A servo motor's front bearing, a sealed 6205, has to be kept in its aluminium seat whichever way up the motor is mounted. Its outer ring is 52 mm across and stands 0.15 mm proud of the seat's face. Its inner ring turns at 4000 rpm and is 33.6 mm across at the rim, and a 33 mm shaft collar turns right behind it. The seat offers three M4 threads at 31.5 mm radius, 120 degrees apart. The windings begin 4.5 mm behind the bearing, and beyond a diameter of 76 mm resin leaves only 3.5 mm. Only the 2 kg rotor's weight and handling push the bearing out. 5,000 motors a year need one each.

Light thrust and little depth call for a flat plate. I stamp it from 2 mm S355 and zinc plate it. With M4 button heads of 2.2 mm it takes 4.2 mm, inside the 4.5 mm before the windings.

The bore is 45 mm. It covers the outer ring by 3.5 mm all round, and stays 5.7 mm clear of the inner ring's rim and 6 mm clear of the collar. As the bearing stands 0.15 mm proud, the screws bend the plate slightly over it, and it clamps the ring rather than merely covering it.

The outside is 74 mm, which leaves 3.25 mm of metal outside the 4.5 mm screw holes. A plain ring with three holes can be pierced and blanked in one die, and has no wrong side.

The model, in OpenSCAD:

```openscad
// Bearing keeper.

$fn = 96;

clearance_m4 = 4.5;  // ISO 273
pocket_angles = [30, 150, 270];
keeper_d = 74;
keeper_bore = 45;
keeper_t = 2;
keeper_screw_r = 31.5;
keeper_angles = [for (a = pocket_angles) a + 60];

module keeper() {
    linear_extrude(keeper_t)
        difference() {
            circle(d = keeper_d);
            circle(d = keeper_bore);
            for (a = keeper_angles)
                rotate(a)
                    translate([keeper_screw_r, 0])
                        circle(d = clearance_m4);
        }
}

keeper();
```
